- Mounts two motor drivers and a control board in a robot's hull, and passes the drivers' heat to the steel floor.
- Datum: a point on the floor, x forward, y left.
- Floor studs: M6 at (-49, ±35) and (134, ±35), with 7.5 mm flanges 1 high.
- Drivers: 150 × 70, centred at (41, ±35.5), with M4 holes 138 × 56 apart. Each gives off about 25 W at full load (estimate).
- Board: 80 × 116, centred at (-104, 0), M3 holes at (-139, ±53), (-69, ±53), (-134, 0) and (-84, 0). Its underside must be 25 above the floor, out of any water.
- Reducers on both sides leave 151 mm between them, and the motors' cable outlets, 94 above the floor, leave 146 mm. Rear wall at x -169, battery tray at x 197. The way in from above, between a rail and a cross member, runs from x -149 to 149. The stop button in the rear wall, 102 above the floor, reaches to x -134 once it is fitted.
- It should go in as one wired unit.
- 50 a year.

Heat decides the material. The plate is 5052 aluminium, 5 mm thick, left bare and laid on the floor in heat paste. Through that thickness 50 W over the two drivers' footprints costs about 0.1 K, so the joints matter more than the plate.

It is laser cut, 294 × 142 mm with 5 mm corners, and fits between the reducers with 4.5 mm a side. On the way in it clears rail and cross member by 2 mm each, and the motors' cable outlets by 2 mm a side. The stop button would stand 13 mm over its rear edge, so the plate goes in before the button, and the button comes out first if the plate has to be lifted. Drivers and board are built up on the bench and lowered in together.

Nothing may stick out underneath, so the fasteners are self-clinching and pressed in flush: eight M4 studs in 4 mm holes for the drivers and six M3 standoffs in 4.2 mm holes for the board. The standoffs are 25 long from the plate's underside, which sets the board's height.

Four 8.5 mm holes clear the flanges of the floor studs. They lie beyond the ends of the drivers, where a nut can be turned.

The model, in CadQuery:

```python
"""Electrics plate. Carries the board, and lies flat on the floor in heat paste to pass the drivers' heat into the hull"""

import cadquery as cq

CLINCH_HOLE, CLINCH_STUD = {3: 4.2, 4: 5.4}, (4, 16)  # self-clinching standoffs and nuts, and studs
STUD_HOLE = 8.5
SIDES = {"right": -1, "left": 1}
PLATE_L = 294
PLATE_W = 142
PLATE_T = 5
PLATE_STUDS = [(x, y) for x in (-49, 134) for y in (-35, 35)]
DRIVER_X = 41
DRIVER_Y = 35.5
DRIVER_HOLES = (138, 56)
BOARD_X = -104
BOARD_HOLES = [(x, y) for x in (-35, 35) for y in (-53, 53)] + [(-30, 0), (20, 0)]


def corners_of(length, width, x=0, y=0):
    """The four corners of a rectangle about x, y."""
    return [(x + i * length / 2, y + j * width / 2) for i in (-1, 1) for j in (-1, 1)]


DRIVER_STUDS = [p for s in SIDES.values() for p in corners_of(*DRIVER_HOLES, DRIVER_X, s * DRIVER_Y)]
BOARD_POSTS = [(BOARD_X + x, y) for x, y in BOARD_HOLES]

plate = (
    cq.Workplane("XY")
    .rect(PLATE_L, PLATE_W)
    .extrude(PLATE_T)
    .edges("|Z")
    .fillet(5)
    .faces(">Z")
    .workplane(origin=(0, 0, PLATE_T))
    .pushPoints(PLATE_STUDS)
    .hole(STUD_HOLE)
    .pushPoints(DRIVER_STUDS)
    .hole(CLINCH_STUD[0])
    .pushPoints(BOARD_POSTS)
    .hole(CLINCH_HOLE[3])
)

result = plate
```
